Steel chips must not follow the coolant down a saw's drain. The drain is a ring of six 9 mm holes on a 29 mm circle in a flat tray floor, round a central M6 screw. The strainer is clamped by that screw on a spacer 12 mm in diameter and 8 mm high, and comes off for monthly cleaning. It passes up to 4 l/min, and the tray should drain nearly dry. The yearly need is 1,200.

A flat screen on the floor would lie against the drain holes and clog at once. I make a shallow cup, turned upside down, so there is a free space under the whole screen.

It is drawn from 1 mm DC01, which takes this depth easily, and then pierced. At 88 mm across it stands well outside the 38 mm that the drain holes cover. Its top rests on the spacer, 9 mm over the floor at the outside.

Fifty-six 3 mm holes in four rings give 396 mm2, slightly more than the drain's 382, so the screen does not throttle a clean drain. At 4 l/min the coolant passes at 0.17 m/s.

The rim ends 1 mm above the floor. The last coolant runs out under it, while most chips stay outside. One 6.6 mm hole takes the screw.

The part in OpenSCAD (millimetres):

```openscad
// Strainer. A shallow cup, upside down; its rim stays 1 clear of the tray, so that the last coolant drains.

$fn = 96;

STRAINER_D = 88;
STRAINER_H = 9;
STRAINER_T = 1;
STRAINER_HOLE = 3;
STRAINER_RINGS = [[13, 8], [20, 12], [27, 16], [34, 20]];  // radius and number of holes

r = STRAINER_D / 2;
t = STRAINER_T;
h = STRAINER_H;
bore_r = 3.3;
bend = [r - 4 * t, h - 4 * t];  // common centre of the inner and outer bends
steps = 12;
eps = 0.01;

function polar(r, angle, centre = [0, 0]) = centre + r * [cos(angle), sin(angle)];

module strainer_holes() {
    for (ring = STRAINER_RINGS, k = [0 : ring[1] - 1])
        translate(polar(ring[0], 360 * k / ring[1]))
            circle(d = STRAINER_HOLE);
}

module cup() {
    rotate_extrude($fn = 192)
        polygon(concat(
            [[bore_r, h]],
            [for (k = [0 : steps]) polar(4 * t, 90 - 90 * k / steps, bend)],
            [[r, 1], [r - t, 1]],
            [for (k = [0 : steps]) polar(3 * t, 90 * k / steps, bend)],
            [[bore_r, h - t]]
        ));
}

difference() {
    cup();
    translate([0, 0, h - t - eps])
        linear_extrude(t + 2 * eps)
            strainer_holes();
}
```
